Please design the turning latch that holds one end of a drone's battery down. Origin: the pivot, on the flat top of a post. x points away from the battery.

- Pivot: 8 mm shoulder screw with 7 mm of shoulder above the post.
- Battery lid: starts at x = −14, 1 mm below the post's top. A rubber bumper, 10 mm across and 3 mm high, is to press on it at x = −38, squeezed by 0.6 mm.
- Post: its top spans x ±7 and ends at y = 32. A cheek at y = −8.1, 6 mm high, is the stop for shut and for open, a quarter turn apart. A sprung 4.5 mm ball stands 1.5 mm proud at x 0, y 16.

Open, the latch must clear the lid. In a hard snatch of the slung load the battery pushes up with 140 N here. Gloved hands work it in the rain. 240 a year.

A flat L in 6061, milled from bar, does everything in one piece. It is 6.8 mm thick, which leaves 0.2 mm under the screw's head so that it turns freely.

The arm is 16 mm wide and reaches 46 mm from the pivot, 32 mm over the lid. Its bumper sits in a recess 0.7 mm deep, so 2.3 mm stands out over a 1 mm gap. The latch doesn't lie flat: the bumper tips it on the post's edge at x = 7 until the 0.2 mm under the screw's 13 mm head is used up. That lifts the arm at the bumper by 0.2 × 45 / 13.5 = 0.67 mm, and 0.6 mm of squeeze is left. A recess 1.4 mm deep would give that squeeze only to a latch that lay flat; once tipped, its bumper would miss the lid by 0.07 mm. Two straight edges, each 8 mm from the pivot, meet the cheek with 0.1 mm to spare, one shut and one open.

A wing reaches out to y = 22 to cover the ball. Two 4.9 mm dimples, 16 mm from the pivot and a quarter turn apart, catch it at both ends of travel.

At 140 N the moment at the pivot is 140 × 38 = 5.3 N m. Less bore and dimple, the section there has about 130 mm³, so the stress is 41 MPa. The corners are rounded for gloves.

The part in CadQuery (millimetres):

```python
"""Pack latch. Turns a quarter. Its two straight edges stop on the post's cheek, and the ball drops into a dimple at each end."""

import cadquery as cq

POST_W = 64
LATCH_L = 46
LATCH_W = 16
LATCH_T = 6.8
BUFFER_X, BUFFER, BUFFER_SINK = -38, (10, 3), 0.7  # the rubber buffer is squeezed 0.6 on the lid once the latch has tipped
DETENT_R = POST_W / 4
DIMPLE_D = 4.9

DIMPLES = [(0, DETENT_R), (-DETENT_R, 0)]  # shut, open

w, wing = LATCH_W / 2, DETENT_R + 6
corners = [(w, -w, w), (w, wing, 5), (-10, wing, 8), (w - 10 - wing, w, 8), (-LATCH_L, w, 7), (-LATCH_L, -w, 7)]

latch = cq.Workplane("XY").polyline([(x, y) for x, y, r in corners]).close().extrude(LATCH_T)
for x, y, r in corners:
    latch = latch.edges(cq.selectors.NearestToPointSelector((x, y, LATCH_T / 2))).fillet(r)

latch = latch.faces(">Z").edges().chamfer(0.8)
latch = latch.faces(">Z").workplane(origin=(0, 0, 0)).hole(8.1)
latch = latch.faces("<Z").workplane(origin=(BUFFER_X, 0, 0)).hole(BUFFER[0] + 0.2, BUFFER_SINK)

dimple = cq.Solid.makeCone(DIMPLE_D / 2, 0, DIMPLE_D / 2)
latch = latch.cut(cq.Workplane("XY").pushPoints(DIMPLES).eachpoint(lambda loc: dimple.moved(loc)))

result = latch
```
